- A plush mouse hangs in the dome of a cat toy; this part holds it up. A cat pulls it with up to 30 N.
- Datum: the mouth of a socket in the ABS dome's crown, facing down. The socket is 9.05 × 3.05 mm and 2.9 mm deep, its long side running front to rear.
- The mouse has a loop of braided cord, 1.5 mm thick. Its back lies 4.9 mm below the socket's mouth.
- An owner must be able to unhook the mouse through a window at the rear; a swinging mouse must not unhook itself.
- Indoor use; 60,000 a year.

With 4.9 mm between socket and mouse, there is room for a small flat hook and little else. I draw it as a plate 3 mm thick, which moulds in two simple halves. It is ABS like the dome, so that solvent cement can weld the two together.

The tang, 9 mm wide, fills the socket. Inside the chamfers its sides give 2 × (8.4 + 2.4) × 2.6 = 56 mm² of joint, so 30 N makes only 0.5 MPa of shear.

Below it, the cord lies in a round eye of 2 mm. The mouth opens to the rear and is 1 mm high. The 1.5 mm cord has to be squeezed through it, which fingers do and a swinging mouse doesn't; a hard pull to the rear is to be tested.

The load hangs 2.75 mm beside the middle of a 3.5 × 3 mm shank, which would give about 17 MPa in bending and tension if it were straight. It curves round the eye at a radius of only 1 mm, which raises the stress at the eye's inner side to about 28 MPa. ABS yields at about 40, so a pull of 30 N is held, with a factor of 1.4; many such pulls are to be tested. The bar under the cord is 2 mm high and ends 0.9 mm above the mouse.

CAD program (CadQuery, mm):

```python
"""Hanger plug."""

import cadquery as cq

LEAD_IN = 0.3
EDGE_R = 0.5
PLUG_W, PLUG_T, SOCKET_Z, PLUG_TOP_Z, HOOK_BAR, HOOK_THROAT, HOOK_TIP = 9, 3, 108.9, 111.8, 2, 2, 2
HOOK_Z = SOCKET_Z - HOOK_THROAT - HOOK_BAR


def make_hanger_plug():
    """A flat tang for the crown's socket, with a hook that opens toward the rear window.

    Z counts up from the surface the toy stands on, so the socket's mouth lies at SOCKET_Z; +Y is the rear.
    """
    throat, tip, lip = HOOK_THROAT / 2, HOOK_THROAT / 2 + HOOK_TIP, SOCKET_Z - HOOK_THROAT / 2
    plug = (
        cq.Workplane("YZ")
        .moveTo(0, SOCKET_Z)
        .lineTo(PLUG_W / 2, SOCKET_Z)
        .lineTo(PLUG_W / 2, PLUG_TOP_Z)
        .lineTo(-PLUG_W / 2, PLUG_TOP_Z)
        .lineTo(-PLUG_W / 2, HOOK_Z)
        .lineTo(tip, HOOK_Z)
        .lineTo(tip, lip)
        .lineTo(throat, lip)
        .threePointArc((-throat, lip), (0, SOCKET_Z))
        .close()
        .extrude(PLUG_T / 2, both=True)
    )
    plug = plug.edges("|X").edges("<Z").fillet(HOOK_BAR)
    plug = (
        plug.edges("|X")
        .filter(lambda e: abs(e.Center().y) > throat / 2 and e.Center().z > lip - 0.01)
        .fillet(EDGE_R)
    )
    return plug.faces("|X").edges().chamfer(LEAD_IN)


result = make_hanger_plug()
```
